A spring strut balances the shoulder of a holder arm. The part wanted is the pivoting cross-piece that supports the strut's fixed end while its rod slides through.

- It spans two aluminium side plates whose inner faces are 64 mm apart. Both have a 10 mm reamed hole on the pivot's axis. The near plate is 10 mm thick, the far one 8 mm.
- A 5 mm rod crosses the axis at right angles, 38.8 mm from the near plate's inner face.
- A spring guide with a flange of 41 mm sits on it round the rod and presses with up to 1,090 N along the rod.
- The rod swings through about 21° and slides about 47 mm as the arm moves.
- It is inside a closed housing, greased for life with PTFE paste, and can't be reached in service.
- Quantity: 60 a year.

Both the trunnions and the rod's hole are sliding bearings, so I make the piece of phosphor bronze and turn both 9.94 mm trunnions in one chucking to keep them in line. Between the plates it is 16 mm thick and 63.8 mm long, with 0.1 mm of play at each end; the plates keep it in place.

A flat, milled 6 mm from the axis and 47 mm long, gives the guide a square seat. The rod's hole is reamed to 5.1 mm.

The rod stands off centre, so the far trunnion takes the larger share, about 650 N. On 9.94 x 7.5 mm that is 9 MPa, fair for slow greased bronze. Taking the spring's push as a point load, bending at the rod's hole is about 19 Nm, or some 107 MPa in the section left by flat and hole. The guide's wide flange spreads the load and lowers this.

CAD program (build123d, mm):

```python
"""Shoulder swivel. The origin is where the rod crosses the pivot's axis. Z points along the pivot to the far plate, and X along the rod to the spring guide.
The near plate's inner face is at Z = -38.8."""

import math
from collections import namedtuple
from build123d import *

SHOULDER_X = 18
SHOULDER_Z = 519
LEAN = 22
Brake = namedtuple("Brake", "d bore body length screws size circle hub_size hub_circle")
BRAKE_22 = Brake(92, 35, 20, 27.7, 4, 5, 72, 5, 56)    # shoulder and elbow
Hub = namedtuple("Hub", "brake bore sleeve disc thick crank key")
LARGE_HUB = Hub(BRAKE_22, 25, 34, 80, 6, 32, (8, 5, 3.1, 25))
NEAR_CHEEK, FAR_CHEEK = (-38, -28), (36, 44)
Strut = namedtuple("Strut", "swivel lead eye seat flange wire outer coils free")
SHOULDER_STRUT = Strut((-88, -20), 20, 19, 206.5, 6.5, 5.3, 41, 12.5, 165.5)
ROD_D = 5
EYE_T = 8
SWIVEL_D = 16
SWIVEL_FLAT = 6
CRANK_COLLAR = 1
PITCH = {2.5: 0.45, 3: 0.5, 4: 0.7, 5: 0.8, 6: 1, 8: 1.25, 10: 1.5}
CLEARANCE = {2.5: 2.9, 3: 3.4, 4: 4.5, 5: 5.5, 6: 6.6}
LEAD_IN = 0.4
BELOW = (Align.CENTER, Align.CENTER, Align.MAX)


def sin(degrees):
    return math.sin(math.radians(degrees))


def cos(degrees):
    return math.cos(math.radians(degrees))


def polar(radius, degrees, centre=(0, 0)):
    return centre[0] + radius * cos(degrees), centre[1] + radius * sin(degrees)


def heading(a, b):
    return math.degrees(math.atan2(b[1] - a[1], b[0] - a[0]))


COLUMN = Location(Plane((0, 0, 0), x_dir=(0, 0, 1), z_dir=(0, 1, 0)))
A2 = (SHOULDER_Z, SHOULDER_X)
SHOULDER = COLUMN * Pos(*A2)


def crank_angle(strut):
    """Where the crank points, seen from the link that it turns with."""
    return heading((0, 0), strut.swivel) + strut.lead


def strut_frame(strut, axis, turned, brake_back):
    """The strut's frame at its crank pin, with X toward the swivel, and the distance to the swivel."""
    pin = polar(LARGE_HUB.crank, crank_angle(strut) + turned)
    level = brake_back + BRAKE_22.length + LARGE_HUB.thick + CRANK_COLLAR + 0.1 + EYE_T / 2
    return axis * Pos(*pin, level) * Rot(Z=heading(pin, strut.swivel)), math.dist(pin, strut.swivel), level


A2_STRUT, A2_REACH, A2_STRUT_Y = strut_frame(SHOULDER_STRUT, SHOULDER, LEAN, NEAR_CHEEK[1])
ALONG = Rot(Y=90)
Holes = namedtuple("Holes", "kind d places depth through head", defaults=(False, None))


def drill(*groups):
    """Cuts the holes into the part in hand. Threads stand at their major diameter."""
    for holes in groups:
        d = CLEARANCE[holes.d] if holes.kind in ("clear", "sunk") else holes.d
        past = 0.5 * holes.through
        with Locations(*holes.places):
            Cylinder(d / 2, holes.depth + past, align=BELOW, mode=Mode.SUBTRACT)
            if holes.kind == "tapped" and not holes.through:
                Cylinder((d - PITCH[d]) / 2, holes.depth + 2 * PITCH[d], align=BELOW, mode=Mode.SUBTRACT)
            if holes.kind == "sunk":
                Cone(0, 1.12 * holes.d, 1.12 * holes.d, align=BELOW, mode=Mode.SUBTRACT)
            if holes.kind == "seat":
                Cone(d / 2, d / 2 + LEAD_IN, LEAD_IN, align=BELOW, mode=Mode.SUBTRACT)
            if holes.head:
                Cylinder(holes.head[0] / 2, holes.head[1], align=BELOW, mode=Mode.SUBTRACT)


def steps(start, *rest):
    """A stepped profile as (diameter, z) points, from (diameter, where it ends) pairs."""
    ends = [start, *(z for _, z in rest)]
    return [(d, z) for (d, _), a, b in zip(rest, ends, ends[1:]) for z in (a, b)]


def half_section(outside, inside=None, lead=LEAD_IN):
    """The section that is revolved about Z, with a lead-in on each square outside edge. Both profiles rise in z."""
    inside = inside or [(0, outside[0][1]), (0, outside[-1][1])]
    corners, points = [Vector(d / 2, z) for d, z in outside + inside[::-1]], []
    for before, here, after in zip(corners[-1:] + corners[:-1], corners, corners[1:] + corners[:1]):
        a, b = here - before, after - here
        if lead and here.X and min(a.length, b.length) >= 1.4 and a.cross(b).Z > 0.99 * a.length * b.length:
            points += [here - a.normalized() * lead, here + b.normalized() * lead]
        else:
            points.append(here)
    return Face(Wire.make_polygon([(p.X, 0, p.Y) for p in points]))


def window(x0, x1, y0, y1, radius):
    with BuildSketch(mode=Mode.PRIVATE) as opening:
        with Locations(((x0 + x1) / 2, (y0 + y1) / 2)):
            RectangleRounded(x1 - x0, y1 - y0, radius) if radius else Rectangle(x1 - x0, y1 - y0)
    return opening.sketch


SWIVEL_HOLES = [Holes("reamed", ROD_D + 0.1, [Pos(SWIVEL_FLAT, 0) * ALONG], SWIVEL_FLAT + SWIVEL_D / 2, True)]


def swivel_flat(strut):
    """The flat that the spring guide sits on, seen along the rod."""
    return window(-strut.outer / 2 - 3, strut.outer / 2 + 3, -20, 20, 0)


def shoulder_swivel_section():
    near, far = NEAR_CHEEK[1] + 0.1 - A2_STRUT_Y, FAR_CHEEK[0] - 0.1 - A2_STRUT_Y
    return half_section(steps(near - 8, (9.94, near), (SWIVEL_D, far), (9.94, far + 7.5)))


section = shoulder_swivel_section()
strut = SHOULDER_STRUT

with BuildPart() as piece:
    revolve(section, Axis.Z)
    extrude(Pos(SWIVEL_FLAT, 0) * ALONG * swivel_flat(strut), 5, mode=Mode.SUBTRACT)
    drill(*SWIVEL_HOLES)

result = piece.part
```
